- The outer half of an open claw hand on a toy robot: the back of the palm and four curled fingers. The thumb belongs to the inner half, which is fixed to this one for good.
- Datum: the end of the forearm, on its axis. z points up the arm and x outward; the halves meet on x = 0.
- The forearm's end has an eight-sided hole, 17.7 mm across flats. The inner face of its wall is 1.8 mm up at the hole's edge. The forearm closes round the hand from front and back and must hold it without letting it turn.
- The thumb is 7 mm thick and its tip lies at x −11, z −16. The grip should look open, with at least 5 mm between thumb and fingertips.
- A 67 N pull on the hand.
- One in each toy, 100,000 a year.

Fingers and palm come out of one mould in ABS, parted along the middle of each finger so that the round links release.

The hand is held by half an eight-sided neck, 17.5 mm across flats, and half a 22.1 mm flange that starts 2 mm up, just behind the forearm's wall. The flats stop it from turning. The palm is hollow with a 3 mm wall, and a 14.3 mm bore cores out the neck.

The fingers are 4.4 mm thick and 5.2 mm apart. They curl across the middle plane to x −3.6, z −25, which leaves nearly 6 mm to the thumb. Three are shortened, by 0.4, 2 and 4 mm, for a natural row.

Shared by four fingers, a 67 N pull at the tips bends each root to about 23 MPa, which ABS stands. On one free finger it would be 67 × 11.4 / 8.4 = 91 MPa. That finger would break, and the piece that came off would be small enough for a child to choke on. Fingers thick enough to stand it alone would run into one another.

So webs 2.5 to 2.9 mm thick join the fingers from the palm to the tips, and none is pulled alone. They lie along the mould's parting and release with the links. 67 N on the outermost finger then bends the row's root to about 26 MPa, and grooves about 0.8 mm deep still show four fingers. The palm's wall is 3 mm for the same pull: behind the roots it bends the wall's edges to about 23 MPa, where a 2 mm wall would see about 38 MPa, close to where ABS yields.

The part in CadQuery (millimetres):

```python
"""Hand fingers."""

import math
import cadquery as cq


def slope(angle):
    return math.tan(math.radians(angle))


WALL = 1.25
SKIN_DRAFT = 1.5
WRIST_AF = 17.5
PALM = [(-15, 10.9, 10.4, 5), (-9, 11, 11.4, 4.2), (-0.2, 10.6, 11, 3.4)]  # z, half width, depth, fullness
GRIP = [(-6.4, -20), (-5, -7.5, 4), (0, -4.6, 4), (5.8, -8.5, 6), (6.6, -20)]
FINGER, FINGER_D = [(8.2, -13), (6.8, -19.5), (1.6, -23), (-3.6, -25)], 4.4
FINGERS = [(-7.8, 0), (-2.6, 0.4), (2.6, 2), (7.8, 4)]  # where each lies, and how much shorter it is
WEB = (1.1, -1)  # from the fingers' middle to the web's outer face, in x and z, and as far back to its inner face: at least 2.5 thick
PALM_WALL = 3  # the outer wall bears a pull on the fingers
KNUCKLE_AT, KNUCKLE_D, KNUCKLE_H = (6.2, -11.6), 5.6, 0.6  # it runs out at the palm's edge, so that it leaves the mould


def section(z, half, high, n, foot, draft, rake):
    """Half an outline across Z at z: 2 * half wide at x = foot, rising to x = high. n: 2 an ellipse, 3 full, 6 nearly square."""
    tall = high - foot
    lean, up = min(draft * tall, 0.6 * half), cq.Vector(tall, 0, rake * tall)
    turns = [k * math.pi / 400 for k in range(401)]
    rise = [math.sin(t) ** (2 / n) if 0 < k < 400 else 0 for k, t in enumerate(turns)]
    fine = [cq.Vector(foot, -(half - lean * r) * math.copysign(abs(math.cos(t)) ** (2 / n), math.cos(t)), z) + up * r for t, r in zip(turns, rise)]
    run = [0]
    for a, b in zip(fine, fine[1:]):
        run.append(run[-1] + (b - a).Length)
    points = [fine[0]]
    for k in range(1, 12):
        s = run[-1] * k / 12
        i = sum(r <= s for r in run) - 1
        points.append(fine[i] + (fine[i + 1] - fine[i]) * ((s - run[i]) / (run[i + 1] - run[i])))
    points.append(fine[-1])
    ways = [(cq.Vector(0, lean, 0) + up * way).normalized() * (run[-1] / 12) for way in (1, -1)]
    curve = cq.Edge.makeSpline(points, tangents=ways, parameters=list(range(13)), scale=False)
    return cq.Wire.assembleEdges([curve, cq.Edge.makeLine(fine[-1], fine[0])])


def even(rows, count):
    """Rows at even steps, on curves that pass through the given ones and never overshoot them."""
    steps = [math.hypot(b[0] - a[0], max(abs(v - u) for u, v in zip(a[1:3], b[1:3]))) for a, b in zip(rows, rows[1:])]
    rates = [[(v - u) / h for u, v in zip(a, b)] for a, b, h in zip(rows, rows[1:], steps)]
    slopes = [rates[0], *([2 * p * q / (p + q) if p * q > 0 else 0 for p, q in zip(a, b)] for a, b in zip(rates, rates[1:])), rates[-1]]
    out = []
    for i in range(count):
        s, k = i * sum(steps) / (count - 1), 0
        while k < len(steps) - 1 and s > steps[k]:
            s, k = s - steps[k], k + 1
        t, h = s / steps[k], steps[k]
        out.append([(1 + 2 * t) * (1 - t) ** 2 * a + t * (1 - t) ** 2 * h * p + t * t * (3 - 2 * t) * b + t * t * (t - 1) * h * q
                    for a, b, p, q in zip(rows[k], rows[k + 1], slopes[k], slopes[k + 1])])
    return out


def flat_end(row, following, z):
    """The end row, moved to z on the line through it and the following one."""
    return tuple(u + (v - u) * (z - row[0]) / (following[0] - row[0]) for u, v in zip(row, following))


def palm(inset, count=6):
    """Half of a smooth, drafted body through the palm's rows, on one side of its parting and a little past it.
    inset moves the skin inward."""
    near = lambda rs: [(rs[max(k - 1, 0)], rs[min(k + 1, len(rs) - 1)]) for k in range(len(rs))]
    moved = []
    for (z, half, high, n), (a, b) in zip(PALM, near(PALM)):
        shift = [inset * math.hypot(1, (b[i] - a[i]) / (b[0] - a[0])) for i in (1, 2)]
        moved.append((z, half - shift[0], high - shift[1], n))
    first = flat_end(moved[0], moved[1], moved[0][0] + inset)
    last = flat_end(moved[-1], moved[-2], moved[-1][0] - inset)
    rows = even([first, *moved[1:-1], last], count)
    steep = [min(math.hypot(1, max(abs(b[1] - a[1]), abs(b[2] - a[2])) / (b[0] - a[0])), 4) for a, b in near(rows)]
    foot, rake = -(0.8 + 0.2 * inset), lambda k: slope(0.8) * (1 - 2 * k / (count - 1))
    sections = [section(*row, foot, slope(SKIN_DRAFT) * steep[k], rake(k)) for k, row in enumerate(rows)]
    return cq.Workplane(obj=cq.Solid.makeLoft(sections))


def flange(d, at, t):
    """A flange from at to at + t along Z, with faces coned for draft."""
    profile = [(0, at - 0.03 * d), (-d / 2, at), (-d / 2, at + t), (0, at + t + 0.03 * d)]
    return cq.Workplane("XZ").polyline(profile).close().revolve(360, (0, 0), (0, 1))


def digit(joints, y, d):
    """A finger: round links with a ball at each joint."""
    points = [cq.Vector(x, y, z) for x, z in joints]
    links = cq.Workplane()
    for a, b in zip(points, points[1:]):
        links.add(cq.Workplane(cq.Plane(a, (0, 1, 0), b - a)).circle(d / 2).extrude((b - a).Length))
    for p in points:
        links.add(cq.Workplane("XZ", origin=p.toTuple()).sphere(d / 2 + 0.12))
    return links


def finger(y, shorter):
    return digit(FINGER[:1] + [(x, z + shorter) for x, z in FINGER[1:]], y, FINGER_D)


def web(one, other):
    """Joins two neighbouring fingers from the palm to their tips, so that neither is pulled alone."""
    (y0, shorter0), (y1, shorter1) = one, other
    (u, v), path = WEB, [(x, z + shorter1) for x, z in FINGER]
    band = [(x + u, z + v) for x, z in path] + [(x - u, z - v) for x, z in path[::-1]]
    outline = cq.Wire.makePolygon([cq.Vector(x, y1, z) for x, z in band], close=True)
    return cq.Solid.extrudeLinear(outline, [], cq.Vector(0, y0 - y1, shorter0 - shorter1))


wrist = cq.Workplane("XY").workplane(offset=-1).polygon(8, WRIST_AF / math.cos(math.pi / 8)).extrude(WALL + 1.2 + 1)
knuckle = cq.Workplane("XZ").workplane(offset=5).center(*KNUCKLE_AT).circle(KNUCKLE_D / 2).extrude(10)
beyond = cq.Workplane("YZ").rect(800, 800).extrude(-400)

grip = cq.Workplane("XZ").polyline([corner[:2] for corner in GRIP]).close().extrude(20, both=True)
for x, z, r in GRIP[1:4]:
    grip = grip.edges(cq.selectors.NearestToPointSelector((x, 0, z))).fillet(r)

half = (
    palm(0)
    .union(wrist)
    .union(flange(WRIST_AF + 4.6, WALL + 0.75, 1.1))
    .union(palm(-KNUCKLE_H).intersect(knuckle))
    .cut(beyond)
    .cut(grip)
)

for y, shorter in FINGERS:
    half = half.union(finger(y, shorter))
half = half.union(cq.Workplane().newObject([web(*pair) for pair in zip(FINGERS, FINGERS[1:])]))

wrist_bore = cq.Workplane("XY").workplane(offset=-4).circle((WRIST_AF - 3.2) / 2).extrude(12)  # it reaches into the palm's hollow
half = half.cut(wrist_bore).cut(palm(PALM_WALL))

result = half
```
